At the rear of a home robot's base, one piece has to hold both rear castors, carry the battery and add weight: at least 2.5 kg, as low and as far back as it goes. Sizes are in x ahead of the robot's middle, y from its centre line and z above the floor.

- Castors: plates 36 square, four M3 holes on a 26 square, tops at z 61, axes at x −133, y ±118. Each pushes up with 100 N at most, 10 off its axis.
- Below: a stack of ballast plates with its top at z 61, x −162 to −122, y ±78. Four M5 screws at x −152 and −132, y ±36 come up through the chassis and the stack, and stand 9 out of it.
- Above: a 1.2 kg battery, x −150 to −74, y ±59. A strap holds it down, with M4 screws at x −128 and −96, y ±73.
- Covers: insides at x −183 and y ±160. The drive motors begin at x −42.

300 a year, dry rooms.

Weight is wanted here, so steel plate does the work of beam and ballast at once. The castors and the ballast share the height of 61, so a flat plate lies on both.

The crossbar is 53 × 280. Two prongs, each 36 wide, run forward to x −63 and carry the battery's front end by 15 on each side. That is about 18,400 mm²; 20 thick it weighs 2.9 kg. Strength doesn't set the thickness: 100 N at 92 mm from the ballast screws is 9.2 N m, about 3 MPa in the crossbar.

At 20 mm, plasma cuts the outline quickly, and no edge of it is a fit. All threads are blind and drilled afterwards: M3 for the castors and M5 for the ballast from below, M4 from above for the strap and for four rubber stops, two before and two behind the battery. The face under the battery stays whole. Zinc plating finishes it.

The part in CadQuery (millimetres):

```python
"""Castor beam. x and y are the robot's; z = 0 is the beam's underside, 61 above the floor."""

import cadquery as cq

RIGHT, LEFT = -1, 1
SIDES = (RIGHT, LEFT)
PITCH = {2: 0.4, 2.5: 0.45, 3: 0.5, 4: 0.7, 5: 0.8, 6: 1}
CASTORS = [(x, s * 118) for x in (145, -133) for s in SIDES]  # axes of the robot's four swivel castors; the last two are the rear ones, which this beam holds
CASTOR_HOLES = [(a, b) for a in (-13, 13) for b in (-13, 13)]
BATTERY_X = (-150, -74)
CROSS_X, CROSS_HALF, CROSS_T, PRONG_END, PRONG_Y = (-166, -113), 140, 20, -63, (44, 80)  # the beam lies on the ballast stack, and the battery on the crossbar and its two prongs
BALLAST_BOLTS = [(x, s * 36) for x in (-152, -132) for s in SIDES]
BATTERY_STOPS = [(x, s * 50) for x in (BATTERY_X[0] - 5, BATTERY_X[1] + 5) for s in SIDES]
STRAP_HOLES = [(x, s * 73) for x in (-16, 16) for s in SIDES]


def mid(span):
    return (span[0] + span[1]) / 2


def drilled_depth(m, depth):
    """How deep the core drill's full diameter goes under a blind thread."""
    return depth + 3 * PITCH[m]


def tapped(m, depth, places, z, way=-1):
    """Blind threads that go down from z (way 1: up), each with its core hole and the drill's point."""
    core, deep = m - PITCH[m], drilled_depth(m, depth)
    profile = [(0, 0), (m, 0), (m, depth), (core, depth), (core, deep), (0, deep + 0.3 * core)]
    hole = (
        cq.Workplane("XZ")
        .polyline([(d / 2, way * h) for d, h in profile])
        .close()
        .revolve(360, (0, 0, 0), (0, 1, 0))
        .val()
    )
    return cq.Workplane("XY", origin=(0, 0, z)).pushPoints(places).eachpoint(lambda loc: hole.moved(loc))


def around(centres, offsets):
    return [(x + a, y + b) for x, y in centres for a, b in offsets]


REAR_CASTOR_BOLTS = around(CASTORS[2:], CASTOR_HOLES)
STRAP_BOLTS = around([(mid(BATTERY_X), 0)], STRAP_HOLES)
CROSS_DEPTH, BALLAST_DEPTH = 7.5, 11  # of blind threads


def castor_beam_outline():
    (rear, front), (inner, outer) = CROSS_X, PRONG_Y
    half = [(rear, CROSS_HALF), (front, CROSS_HALF), (front, outer), (PRONG_END, outer), (PRONG_END, inner), (front, inner)]
    return [(x, -y) for x, y in half] + half[::-1]


beam = (
    cq.Workplane("XY")
    .polyline(castor_beam_outline())
    .close()
    .extrude(CROSS_T)
    .edges("|Z and (not <X)")
    .fillet(5)
    .edges("|Z and <X")
    .fillet(8)
    .cut(tapped(4, CROSS_DEPTH, STRAP_BOLTS + BATTERY_STOPS, CROSS_T))
    .cut(tapped(3, CROSS_DEPTH, REAR_CASTOR_BOLTS, 0, 1))
    .cut(tapped(5, BALLAST_DEPTH, BALLAST_BOLTS, 0, 1))
)

result = beam
```
